The gripping hand of a childcare robot has fixed fingers and one moving thumb, which this piece forms. It turns by 60 degrees about a servo's axis and closes on the fingertips about 85 mm away. Along that axis, from the hand's middle plane: the servo's horn faces outward at 17 mm, with four M3 threads on a 14 mm circle and a 6 mm pilot; on the other side a fixed lug of the hand starts at 16.1 mm. The servo is 24.7 mm wide, its rounded nose corners lie within 15.2 mm of the axis, and its tail runs 35 mm back into the palm. A separate lid will cover the screws. Torque is 1 N m, with peaks of 1.8 N m; the toy weighs 0.2 kg. One hand a robot, 20 robots a year.

Finger and hub are printed as one piece in PA12, then sanded and painted. The finger is solid, so no powder is trapped in it, and its long edges are rounded for children's hands. Its flat tip, 9 x 20 mm, would end in a sharp rim, so that is rounded to a radius of 0.8 mm, which leaves a flat of about 8.5 x 19.5 mm. Children can also touch the edges of the cup's opening, where the sides of the cut meet the cup's outside at only 44 degrees. The finger's root begins about 2 mm from one of these edges and leaves no room for a drawn radius, so all edges of the opening are rounded to 0.8 mm with a file before the piece is sanded.

The hub is a cup, 35 mm outside and 31.2 mm inside, over the servo's nose. It is open toward the tail, cut for the servo's width at both ends and the middle of the swing. It stops 1 mm before the hand's lug. The root is also cut back 1 mm clear of the palm in the closed position.

A 3 mm web lies on the horn. At 1.8 N m each of the four screws carries 1.8/(4 x 0.007) = 64 N, which presses the web with 7 MPa. A 23.4 mm recess, 1 mm deep, outside the web receives the lid.

At 80 mm from the axis, the limit of 0.4 N m that is asked for below grips with 5 N. With a friction of 0.3 on both sides that holds 2 x 0.3 x 5 = 3 N, against the toy's weight of 2 N.

Near the hub the thumb can crush a child's finger: 20 mm from the axis, its gap to the palm shuts from about 20 mm to 1 mm, with 50 N at 1 N m and 90 N at the peak. The designer of the servo's control is therefore asked to limit its torque, peaks included, to 0.4 N m: that leaves 20 N there, and still holds the toy. Until that limit is set, the thumb mustn't run near children. A shallow seam line decorates the flanks.

CAD program (FreeCAD, mm):

```python
"""Thumb. Its hub is a cup over the servo's nose, open toward the tail.
It is drawn from the wrist, 22 degrees open, with the fingers toward -z; y = 0 is the hand's middle plane, and the horn faces -y."""

import math
import FreeCAD as App
import Part
from FreeCAD import Vector

THUMB, THUMB_TAIL = Vector(30, 0, -90), 27  # the thumb's axis, from the wrist, and how far its servo's tail points below the palm's level
THUMB_RANGE = (0, 60)
THUMB_OPEN = 22
SEAM = 0.6
GAP = 1
HAND = [(-200, 5, 22, 12, 2.6, 14), (-196, -6, 27, 17, 2.8, 11), (-187, -15, 25, 20, 3, 4), (-176, -21, 14, 21, 3.2, -4), (-160, -25, 7, 22, 3.4, -9), (-145, -27, 7, 23, 3.4, -10),
        (-130, -29, 11, 24, 3.4, -9), (-118, -30, 21, 25, 3.4, -5), (-104, -31, 27, 25, 3.4, -2), (-66, -31, 29, 25, 3.4, -1)]
THUMB_ROWS = [(-174, 46, 55, 10, 2.6, 50), (-169, 41, 58, 14, 3, 50), (-158, 43, 61, 16, 3.4, 52), (-145, 44, 62, 17, 3.4, 53), (-125, 39, 58, 17, 3.4, 49),
              (-106, 31, 52, 17, 3.4, 42), (-90, 26, 46, 16, 3.4, 36)]
THUMB_R = 17.5
THUMB_SEAM = [(50, -169), (54, -156), (54, -143), (49, -125), (42, -108)]
CLEAR = {2: 2.4, 2.5: 2.9, 3: 3.4, 4: 4.5, 5: 5.5}
PRINT_PLAY = 0.3
SERVO_W = 24.7
SERVO_HALF = 14.5
HORN_PCD = 14
HORN_FACE = 18.6
X, Y, Z = Vector(1, 0, 0), Vector(0, 1, 0), Vector(0, 0, 1)


def rod(d, a, b):
    """A round bar from point a to point b."""
    return Part.makeCylinder(d / 2, (b - a).Length, a, b - a)


def closed(*runs):
    """A face from runs of points: each run is a spline, and lines join the runs."""
    edges = []
    for run, following in zip(runs, (*runs[1:], runs[0])):
        curve = Part.BSplineCurve()
        curve.interpolate(run)
        edges += [curve.toShape(), Part.LineSegment(run[-1], following[0]).toShape()]
    return Part.Face(Part.Wire(edges))


def xz(points, y=0):
    return [Vector(x, y, z) for x, z in points]


def circle_of(d, count=4, first=45):
    return [(d / 2 * math.cos(a), d / 2 * math.sin(a)) for a in (math.radians(first + 360 * k / count) for k in range(count))]


def spline(points, start, end):
    """A cubic spline through the points at parameters 0, 1, 2..., with the given derivatives at its ends."""
    n = len(points) - 1
    poles = [points[0], points[0] + start * (1 / 3), *points[1:-1], points[-1] - end * (1 / 3), points[-1]]
    for _ in range(40):  # the inner poles settle fast
        for i in range(1, n):
            before, after = 1 / 4 if i == 1 else 1 / 6, 1 / 4 if i == n - 1 else 1 / 6
            poles[i + 1] = (points[i] - poles[i] * before - poles[i + 2] * after) * (1 / (1 - before - after))
    curve = Part.BSplineCurve()
    curve.buildFromPolesMultsKnots(poles, [4] + [1] * (n - 1) + [4], [float(k) for k in range(n + 1)], False, 3)
    return curve.toShape()


def section(z, front, back, half, n, mid):
    """A level outline: n = 2 is an ellipse, 3 is full."""
    fine = []
    for t in (k * math.pi / 400 for k in range(401)):
        across, along = abs(math.sin(t)) ** (2 / n), abs(math.cos(t)) ** (2 / n)
        fine.append(Vector(half * across, mid + along * (front - mid if t < math.pi / 2 else back - mid), z))
    run = [0]
    for a, b in zip(fine, fine[1:]):
        run.append(run[-1] + (b - a).Length)
    points = [Vector(0, front, z)]
    for s in (run[-1] * k / 12 for k in range(1, 12)):
        i = sum(r <= s for r in run) - 1
        points.append(fine[i] + (fine[i + 1] - fine[i]) * ((s - run[i]) / (run[i + 1] - run[i])))
    points.append(Vector(0, back, z))
    side = spline(points, X * (run[-1] / 12), X * (-run[-1] / 12))
    return Part.Wire([side, side.mirror(Vector(0, 0, 0), X)])


def even(rows, count=18):
    """Rows at even steps, on curves that pass through the given ones and never overshoot them."""
    steps = [math.hypot(b[0] - a[0], max(abs(v - u) for u, v in zip(a[1:4], b[1:4]))) for a, b in zip(rows, rows[1:])]
    rates = [[(v - u) / h for u, v in zip(a, b)] for a, b, h in zip(rows, rows[1:], steps)]
    slopes = [rates[0], *([2 * p * q / (p + q) if p * q > 0 else 0 for p, q in zip(a, b)] for a, b in zip(rates, rates[1:])), rates[-1]]
    out = []
    for i in range(count):
        s, k = i * sum(steps) / (count - 1), 0
        while k < len(steps) - 1 and s > steps[k]:
            s, k = s - steps[k], k + 1
        t, h = s / steps[k], steps[k]
        out.append([(1 + 2 * t) * (1 - t) ** 2 * a + t * (1 - t) ** 2 * h * p + t * t * (3 - 2 * t) * b + t * t * (t - 1) * h * q for a, b, p, q in zip(rows[k], rows[k + 1], slopes[k], slopes[k + 1])])
    return out


def lofted(rows, wall=0):
    """A smooth body along z through the rows; with a wall, the room inside it."""
    rows, moved = even(rows), []
    for k, (z, front, back, half, n, mid) in enumerate(rows):
        a, b = rows[max(k - 1, 0)], rows[min(k + 1, len(rows) - 1)]
        flares = [way * (b[i] - a[i]) / (b[0] - a[0]) for i, way in ((1, -1), (2, 1), (3, 1))]
        rise = wall * math.sin(math.atan(sum(flares) / 3))
        inward = [wall * math.hypot(1, f) - rise * f for f in flares]
        moved.append([z + rise, front + inward[0], back - inward[1], half - inward[2], n, mid])
    return Part.makeLoft([section(*row) for row in moved], True, False, False, 8)


def placed(place, shape):
    return shape.transformed(place.toMatrix())


def finger_body(rows, wall=0):
    return lofted(rows, wall).rotated(Vector(0, 0, 0), Z, -90)


SERVO_SHAFT_D = 6
THUMB_WEB = 3
THUMB_FRONT = 24
THUMB_LID = 3
THUMB_CUP_R = 15.6
THUMB_SERVO = App.Placement(THUMB, App.Rotation(Y, -THUMB_TAIL)) * App.Placement(Y * (HORN_FACE + THUMB_WEB + THUMB_LID + 1 - THUMB_FRONT), App.Rotation(Z, -X, -Y, "ZXY"))
THUMB_LUG, THUMB_SLOT = THUMB_SERVO.Base.y + SERVO_HALF, SERVO_W / 2 + PRINT_PLAY


def swung(turn):
    return App.Placement(Vector(0, 0, 0), App.Rotation(Y, turn), THUMB)


LID_SPIGOT = (20.4, 23.4)

horn = THUMB_SERVO * App.Placement(Z * HORN_FACE, App.Rotation())
shut, wide = (end - THUMB_OPEN for end in THUMB_RANGE)

thumb = finger_body(THUMB_ROWS)
tip = min(thumb.Faces, key=lambda f: f.CenterOfMass.z)
thumb = thumb.makeFillet(0.8, tip.Edges)  # the tip's rim, for children's hands

seam = closed(xz(THUMB_SEAM, -30), xz([(x + SEAM, z) for x, z in THUMB_SEAM[::-1]], -30))
thumb = thumb.cut(seam.extrude(Y * 60).cut(finger_body(THUMB_ROWS, SEAM)))  # printed whole, with the seam sunk into both flanks

palm = finger_body(HAND, -GAP).common(Part.makeBox(100, 100, 100, Vector(-50, -50, -135)))
thumb = thumb.cut(placed(swung(shut), palm))  # room for the palm when it is shut

# the hub, whose open end is trimmed level with the thumb's body
thumb = thumb.fuse(rod(2 * THUMB_R, THUMB + Y * THUMB_LUG, THUMB - Y * (THUMB_FRONT - THUMB_LID)))
thumb = thumb.cut(rod(2 * (THUMB_R + GAP), THUMB + Y * (THUMB_LUG - GAP), THUMB + Y * 40))

# the cup and its opening, with the cylinder's seam turned into the opening
cup = placed(horn, Part.makeCylinder(THUMB_CUP_R, 50, Vector(0, 0, -50)).rotated(Vector(0, 0, 0), Z, 90))
slot = placed(horn, Part.makeBox(2 * THUMB_SLOT, 40, 50, Vector(-THUMB_SLOT, 0, -50)))
cup = cup.multiFuse([placed(swung(turn), slot) for turn in (shut, (shut + wide) / 2, wide)]).removeSplitter()
thumb = thumb.cut(cup)  # the opening's edges are rounded to 0.8 with a file

thumb = thumb.cut(placed(horn, rod(LID_SPIGOT[1], Z * THUMB_WEB, Z * 20)))
thumb = thumb.cut(placed(horn, rod(SERVO_SHAFT_D + PRINT_PLAY, Z * -1, Z * (THUMB_WEB + 1))))
for x, y in circle_of(HORN_PCD):
    thumb = thumb.cut(placed(horn, rod(CLEAR[3], Vector(x, y, -1), Vector(x, y, THUMB_WEB + 1))))

result = thumb
Part.show(result)
```
